When a cleaning robot parks, two sprung pads on its dock, each 10 mm across and 52 mm apart, press against its back 240 mm above the floor and charge it at up to 20 A. Design the contact that a pad touches; there are two per robot, 4,000 a year. It mounts on an insulating block whose top is 256 mm above the floor and whose rear face is upright, with an edge rounded to 2.5 mm between them. Measured forward from that rear face, the block has M5 threads at 18 mm and 37 mm, and the front one also clamps the lead. Parking is true to 10 mm sideways. The opening in the cover round both contacts is 94 mm wide and reaches from 219 to 261 mm above the floor.

The pad can land 10 + 5 = 15 mm off centre, so the face is 34 mm wide. Two such faces at 52 mm centres leave 18 mm between them, and a pad can't bridge it.

An angle of 2 mm copper does everything. The upper leg lies on the block under two M5 screws. The other folds down the rear face to 224 mm above the floor, so a pad at 240 mm meets flat metal backed by the block.

Current doesn't set the size: 20 A through (34 − 5.5) × 2 = 57 mm² at a screw hole is 0.35 A/mm². Width for the pad and stiffness do.

It is laser cut, bent once and tumbled, since burrs would score the pads. Ten micrometres of nickel keep the copper from tarnishing and take the wipe of each docking.

The model, in FreeCAD:

```python
"""Charge contact. Its origin is at the rear screw, on the block's top: 256 mm above the floor and 18 mm ahead of the block's rear face. +Y points to the robot's rear, +Z up."""

import math

import FreeCAD as App
import Part
from FreeCAD import Vector

CONTACT_T = 2
WIDTH = 34
REAR = 20
FRONT = -26
BOTTOM = -32


def holes(shape, spots, diameter, reach=6):
    """Round holes through what lies within reach of the XY plane."""
    for x, y in spots:
        shape = shape.cut(Part.makeCylinder(diameter / 2, 2 * reach, Vector(x, y, -reach)))
    return shape


# Sheet folded with an inside radius of one thickness
inner = CONTACT_T
outer = 2 * CONTACT_T
bend_y = REAR - outer
bend_z = CONTACT_T - outer


def point(y, z):
    return Vector(-WIDTH / 2, y, z)


def bend(radius):
    """Start, middle and end of the bend, from the top down to the rear."""
    d = radius * math.sqrt(0.5)
    return [
        point(bend_y, bend_z + radius),
        point(bend_y + d, bend_z + d),
        point(bend_y + radius, bend_z),
    ]


outside = bend(outer)
inside = bend(inner)[::-1]

profile = Part.Wire([
    Part.LineSegment(point(FRONT, CONTACT_T), outside[0]).toShape(),
    Part.Arc(*outside).toShape(),
    Part.LineSegment(outside[2], point(REAR, BOTTOM)).toShape(),
    Part.LineSegment(point(REAR, BOTTOM), point(REAR - CONTACT_T, BOTTOM)).toShape(),
    Part.LineSegment(point(REAR - CONTACT_T, BOTTOM), inside[0]).toShape(),
    Part.Arc(*inside).toShape(),
    Part.LineSegment(inside[2], point(FRONT, 0)).toShape(),
    Part.LineSegment(point(FRONT, 0), point(FRONT, CONTACT_T)).toShape(),
])

contact = Part.Face(profile).extrude(Vector(WIDTH, 0, 0))
contact = holes(contact, [(0, 0), (0, -19)], 5.5)

result = contact
Part.show(result)
```
